- Six places on a drawing machine have a printed plastic wall, 5 to 8 mm thick, screwed to the front of an aluminium rail. This part keeps the screw tight as the plastic creeps.
- Datum: the rail's front face, on the screw's axis.
- Rail: a slot open 6.2 mm wide runs through the datum and is 6.1 mm deep. Its M5 nut is threaded from 0.8 to 4.8 mm deep.
- Screw: M5 x 10 with a button head 9.5 mm across.
- Wall: its hole is printed to suit this part, with 0.3 mm of play. The nearest edge of the plastic is 8.5 mm from the axis.
- The wall must still be held against the rail.
- Indoor use, 120 a year.

The screw must clamp metal on metal, so its preload runs through a turned aluminium sleeve that stands on the rail. The slot takes away the middle 6.2 mm of the seat. A 10 mm shank reaches past it and rests on both lips.

The shank is 3.6 mm long. A flange 13 mm across and 1 mm thick sits above it and holds the plastic down without squeezing it. The whole bush is 4.6 mm high, lower than the thinnest wall, and leaves 5.4 mm of the screw below the rail's face. That fills the nut and stops short of the slot's floor.

The bore is 5.3 mm. A 0.3 mm chamfer leads the shank into its printed hole. All of it is turned from bar, then tumbled.

The part in CadQuery (millimetres):

```python
"""Rail bush."""

import cadquery as cq

LEAD_IN = 0.3
BUSH_D, BUSH_L, BUSH_FLANGE_D, BUSH_FLANGE_T, BUSH_BORE = 10, 3.6, 13, 1, 5.3  # takes a rail screw's preload past the plastic

result = (
    cq.Workplane("XY")
    .circle(BUSH_D / 2)
    .extrude(BUSH_L)
    .faces("<Z")
    .edges()
    .chamfer(LEAD_IN)
    .faces(">Z")
    .workplane()
    .circle(BUSH_FLANGE_D / 2)
    .extrude(BUSH_FLANGE_T)
    .faces(">Z")
    .workplane()
    .hole(BUSH_BORE)
)
```
